- Front wall of a robot's slide-in battery box. It carries the power plug and locates the box as it slides home.
- Datum: box centre line and the drive axle's height; x across, z up.
- A folded tray encloses it at x = ±144 and z = -86, with lower bends of 2 mm inside radius. Tray and lid are bedded on the wall in silicone sealant. M4 screws come through the tray's sides at z = -60, -5 and 50.
- The lid lies at z = 93, with M4 screws at x = ±40 and ±120.
- Plug at (0, -18): flange 72 x 22 x 3 mm, M3 screws at x = ±29. Its thick wires are soldered from inside the box.
- Two fixed screw heads, 8.5 mm across, at (±48, -20), enter the wall by 4 mm. With two more at the other end they hold the 24 kg box in 5 g shocks: about 300 N each.
- The box must keep out water.
- -32 to 60 °C; 100 a year.

Screws enter this wall from its edges, so its thickness follows from them: 8 mm leaves 2 mm of metal on each side of an M4 thread. A folded sheet would need added nuts and couldn't locate the box. I mill it from 6061-T6. Its lower corners have a 4 mm radius, which leaves a gap of 0.8 mm at each of the tray's 2 mm bends; the sealant between wall and tray must fill it.

The two locating heads enter blind holes, 9.5 mm wide and 5.5 mm deep. They have 0.5 mm of play all round, so the box finds its place, and 2.5 mm of wall stays behind them to keep water out. At 300 N a head presses with only 9 MPa.

The plug's flange lies in a pocket 2.5 mm deep with 2 mm of room all round, and stands 0.5 mm proud. A 16 x 20 mm opening behind it lets the wires through and leaves metal for the two M3 threads. The flange laps that opening by only 1 mm above and below, so sealant goes under the flange and also fills the 2 mm gap round it.

The part in OpenSCAD (millimetres):

```openscad
// Battery front. y runs forward from the drive axle; the outer face, which takes the plug, lies at y = -286.

$fn = 96;
eps = 0.01;

SOCKET_AT = [0, -18];
BATTERY_HALF = 146;
BATTERY_FRONT = -286;
BATTERY_Z = [-88, 93];
BATTERY_SIDE_SCREWS = [-60, -5, 50];
LID_SCREWS = [-120, -40, 40, 120];
FRONT_PINS = [[-48, -20], [48, -20]];
PIN_HOLE = 9.5;
M4 = 4;
M4_PITCH = 0.7;
THICKNESS = 8;
PLUG_BACK = BATTERY_FRONT - 2.5;


module rounded_rect(width, height, radius) {
    offset(radius)
        square([width - 2 * radius, height - 2 * radius], center = true);
}

// The sketch lies in (x, z).
module slab_y(y0, y1) {
    translate([0, y1, 0])
        rotate([90, 0, 0])
            linear_extrude(y1 - y0)
                children();
}

// Holes go down along -z from their mouth at the origin.
module drilled(diameter, depth) {
    translate([0, 0, -depth])
        cylinder(d = diameter, h = depth + eps);
}

// A blind thread, with its core and the cone of the drill below it.
module tapped(size, pitch, depth) {
    core = size - pitch;
    deep = depth + 2 * pitch;
    rotate_extrude()
        polygon([
            [0, eps],
            [size / 2, eps],
            [size / 2, -depth],
            [core / 2, -depth],
            [core / 2, -deep],
            [0, -deep - 0.3 * core]
        ]);
}

// Puts a hole in the outer face, at a point in (x, z).
module fore(point) {
    translate([point[0], BATTERY_FRONT, point[1]])
        rotate([-90, 0, 0])
            children();
}

module battery_end(y, thickness) {
    x = BATTERY_HALF - 2;
    z0 = BATTERY_Z[0] + 2;
    z1 = BATTERY_Z[1];
    radius = 4;

    difference() {
        slab_y(y - thickness / 2, y + thickness / 2)
            hull() {
                for (s = [-1, 1])
                    translate([s * (x - radius), z0 + radius])
                        circle(radius);
                translate([-x, z1 - 1])
                    square([2 * x, 1]);
            }

        for (s = [-1, 1], z = BATTERY_SIDE_SCREWS)
            translate([s * x, y, z])
                rotate([0, s * 90, 0])
                    tapped(M4, M4_PITCH, 8);

        for (screw_x = LID_SCREWS)
            translate([screw_x, y, z1])
                tapped(M4, M4_PITCH, 8);
    }
}


difference() {
    battery_end(BATTERY_FRONT - THICKNESS / 2, THICKNESS);

    // Seat of the plug, and the opening behind it
    slab_y(PLUG_BACK, BATTERY_FRONT + eps)
        translate(SOCKET_AT)
            rounded_rect(76, 26, 7);
    slab_y(BATTERY_FRONT - THICKNESS - eps, BATTERY_FRONT + eps)
        translate(SOCKET_AT)
            rounded_rect(16, 20, 5);

    // Screws of the plug
    for (x = [-29, 29])
        fore(SOCKET_AT + [x, 0])
            drilled(3, THICKNESS + eps);

    for (pin = FRONT_PINS)
        fore(pin)
            drilled(PIN_HOLE, 5.5);
}
```
